This pulley turns a robot's upper arm about its own length, ±90°. Datum: the axis, and the lower face of the bearing's inner ring.

- Above: a crossed roller bearing 35 x 95 x 15 mm, with eight M4 screws through its inner ring on a 45 mm circle. Over it an encoder ring, bore 28 mm, lies 16.5 to 20.5 mm up.
- Below: the arm's block, 19 mm down, with a 30 mm bore, eight M4 threads and two 4 mm spring pins, all on the 45 mm circle.
- Cords: two of 3 mm, side by side, 6.5 mm down, from a drum of 40 mm pitch diameter at 2.5:1. Each pulls up to 3 kN. One ends in a clevis 24 x 9.5 x 9.5 mm, which an M4 x 20 screw draws 8 mm; the other in a spliced eye.
- An 11 mm cable bundle runs down the middle.

Peak torque 149 N m. 100 a year.

A ratio of 2.5 on a 40 mm drum fixes the pitch diameter at 100 mm. The rest is round, so I turn it from 6061-T6, then mill it from its face and drill it along one chord.

One groove, 6 mm wide, takes both cords. The clevis slides in a 38 x 9.8 mm window whose middle is 35.5 mm from the axis, on a hole that is drilled from both ends: the cord enters at one, the screw at the other. At 37.5 mm the screw's head would stand 0.7 mm into the second cord's way; here it lies 1 mm below that cord. Opposite, the second cord's eye lies round a 10 mm bollard level with the groove's root. Horns of 12 mm radius lead both cords into the groove. A sharp edge could cut a cord under 3 kN. The cord's end of the hole is therefore drilled 7.5 mm right through to the window: if it narrowed to 4.5 mm there, as it does under the screw's head, the first cord would bend 6° over the step between clevis and horn. The second crosses the hole's two mouths on its way to the bollard, and would bend 11° where the groove's root breaks off: each mouth has another 12 mm horn on the window's side, which leaves the root 26° from the window's middle.

A 58 mm boss reaches down to the arm's block. The eight M4 screws pass through the whole pulley and clamp ring, pulley and block together. The two pins take the torque: 149 / 0.045 = 3.3 kN each.

Upward, a spigot centres the bearing and then the encoder ring. The 18 mm bore clears the cables.

The part in FreeCAD (millimetres):

```python
"""Twist pulley. z = 0 lies on the bearing's inner ring, and points down the arm."""

import math
import FreeCAD as App
import Part
from FreeCAD import Vector

PLATE = 12
CORD = 3
WINDOW = (38, 9.8, 3.5)  # the tensioner's window: length, width, corner radius
JACK_SEAT = 22  # from the tensioner's middle to the seat of its screw
BOLLARD, HORN, LANE = 5, (12, 28), 5.3  # radius of a pulley's bollard; of a horn, and how far along the rim; the way round both
ARM_PULLEY = 100
CHORD = 35.5  # radius at which the pulley has its tensioner, on the +y side
RUN_OUT = 0.06  # horns and bollards run out so far above a groove's root
WINDOW_HORN = 26  # degrees from a window's middle to where the horns on its side leave the groove's root
CROSSED_BORE, CROSSED_WIDE, CROSSED_INNER = 35, 15, 45  # crossed roller bearing, with its inner bolt circle
ENCODER_BORE = 28
CLEAR, CAP_HEAD, SPRING_PIN_HOLE = 4.5, 7, 4.1  # for M4 screws and 4 mm pins
LEAD_IN, FIT = 0.4, 0.02  # chamfer of seats and spigots; what a spigot is under its bore
X, Z = Vector(1, 0, 0), Vector(0, 0, 1)


def polar(r, degrees):
    return r * math.cos(math.radians(degrees)), r * math.sin(math.radians(degrees))


def circle_of(pcd, count, start=None):
    """A bolt circle; one with an even number of holes straddles the x axis."""
    start = (0 if count % 2 else 180 / count) if start is None else start
    return [polar(pcd / 2, start + 360 * k / count) for k in range(count)]


def hull(circles):
    """The face in a line that runs anticlockwise round circles (x, y, r); it passes outside one of negative r."""
    def point(circle, a):
        x, y, r = circle
        return Vector(x + r * math.cos(a), y + r * math.sin(a), 0)

    following = [*circles[1:], circles[0]]
    angles = [math.atan2(y1 - y0, x1 - x0) - math.acos((r0 - r1) / math.hypot(x1 - x0, y1 - y0))
              for (x0, y0, r0), (x1, y1, r1) in zip(circles, following)]
    edges = []
    for circle, after, a, b in zip(circles, following, [angles[-1], *angles], angles):
        turn = (b - a) % (2 * math.pi)
        if circle[2] < 0:
            turn -= 2 * math.pi
        edges.append(Part.Arc(point(circle, a), point(circle, a + turn / 2), point(circle, b)).toShape())
        edges.append(Part.LineSegment(point(circle, b), point(after, b)).toShape())
    return Part.Face(Part.Wire(edges))


def slab(sketch, start, end):
    """Extrudes a sketch along z, from one level to another."""
    return sketch.translated(Z * start).extrude(Z * (end - start))


def half_section(steps):
    """A face for revolving, from corners (diameter, z) or (diameter, z, chamfer)."""
    corners, points = [Vector(s[0] / 2, 0, s[1]) for s in steps], []
    for before, p, after, step in zip([corners[-1], *corners], corners, [*corners[1:], corners[0]], steps):
        points += [p + (q - p).normalize() * step[2] for q in (before, after)] if len(step) > 2 else [p]
    return Part.Face(Part.makePolygon([*points, points[0]]))


def drilled(shape, d, at, z0, z1):
    return shape.cut([Part.makeCylinder(d / 2, z1 - z0, Vector(x, y, z0)) for x, y in at])


def cord_groove(pitch, middle):
    """Corners of a rim's groove, in order of rising z."""
    half = CORD
    return [(pitch + CORD, middle - half), (pitch - CORD, middle - half), (pitch - CORD, middle + half), (pitch + CORD, middle + half)]


def bollard_notch(shape, middle, face):
    """Opposite the tensioner: a notch from the open face down to the groove's middle, round a bollard that touches the groove's root.

    One leg of the eye runs on along the root and the other comes back to it over a round horn, so the cord meets no edge."""
    root, (horn, along) = (ARM_PULLEY - CORD) / 2 + RUN_OUT, HORN
    angle, post = math.degrees(along / root), root - BOLLARD
    side = [(*polar(root + LANE / 2, angle + math.degrees(3 / root)), LANE / 2), (*polar(root - horn, angle), -horn)]
    notch = slab(hull([(root + 25, 0, 1), *side, (post, 0, BOLLARD + LANE), *((x, -y, r) for x, y, r in side[::-1])]), middle, face)
    notch = notch.cut(Part.makeCylinder(BOLLARD, face - middle + 2, Vector(post, 0, middle - 1)))
    return shape.cut(notch.rotated(Vector(0, 0, 0), Z, 270))


def tensioner_seat(shape, middle, z0, z1):
    """A window in a pulley, on a hole along a chord: the cord comes in from one end of it, and the screw from the other."""
    (long, wide, r), far = WINDOW, 60
    a, b = long / 2 - r, wide / 2 - r
    shape = shape.cut(slab(hull([(-a, CHORD - b, r), (a, CHORD - b, r), (a, CHORD + b, r), (-a, CHORD + b, r)]), z0, z1))
    bore = (CAP_HEAD + 0.5) / 2
    # the screw's end, with the seat of its head
    shape = shape.cut(Part.makeCylinder(bore, far - JACK_SEAT, Vector(far, CHORD, middle), -X))
    shape = shape.cut(Part.makeCylinder(CLEAR / 2, far, Vector(far, CHORD, middle), -X))
    # the cord's end has no step
    shape = shape.cut(Part.makeCylinder(bore, far, Vector(-far, CHORD, middle), X))
    # two horns round each mouth into the groove: one for the cord that comes in, and one on the window's side for the cord that crosses
    root, horn, lane = (ARM_PULLEY - CORD) / 2 + RUN_OUT, HORN[0], LANE / 2
    y = CHORD - bore - horn
    x = math.sqrt((root - horn) ** 2 - y * y)
    end = polar(root + lane, math.degrees(math.atan2(y, x) - 2 / root))
    leave = 90 - WINDOW_HORN
    past = leave + math.degrees(2 / root)
    mouth = slab(hull([(*polar(root + 25, past), lane), (*polar(root + lane, past), lane), (*polar(root - horn, leave), -horn),
                       (x, y + horn + lane + 0.1, lane), (x, y, -horn), (*end, lane), (end[0] + 15, end[1] + 15, lane)]),
                 middle - bore - 0.1, z1)
    for side in (mouth, mouth.mirror(Vector(0, 0, 0), X)):
        shape = shape.cut(side)
    return shape


def bearing_spigot():
    """Corners of the spigot that the pulley has in its bearing, from the encoder's end to the rim at z = 1."""
    return [(ENCODER_BORE - 0.04, -CROSSED_WIDE - 6, LEAD_IN), (ENCODER_BORE - 0.04, -CROSSED_WIDE + 1),
            (CROSSED_BORE - FIT, -CROSSED_WIDE + 1, LEAD_IN), (CROSSED_BORE - FIT, 0), (58, 0), (58, 1)]


TWIST_PINS = circle_of(CROSSED_INNER, 2, 0)

rim = ARM_PULLEY + CORD
pulley = half_section([(18, -CROSSED_WIDE - 6, 2), *bearing_spigot(), (rim, 1), *cord_groove(ARM_PULLEY, 6.5), (rim, PLATE), (58, PLATE),
                       (58, 19), (30 - FIT, 19), (30 - FIT, 22, LEAD_IN), (18, 22)]).revolve(Vector(0, 0, 0), Z, 360)
pulley = drilled(pulley, CLEAR, circle_of(CROSSED_INNER, 8), 0, 19)
pulley = drilled(pulley, SPRING_PIN_HOLE, TWIST_PINS, 13, 19)
pulley = drilled(pulley, 12, [polar(38, a) for a in (-40, -15, 10, 170, 195, 220)], 1, 1 + PLATE)
pulley = tensioner_seat(pulley, 6.5, 1, PLATE)
pulley = bollard_notch(pulley, 6.5, PLATE)

result = pulley.removeSplitter()
Part.show(result)
```
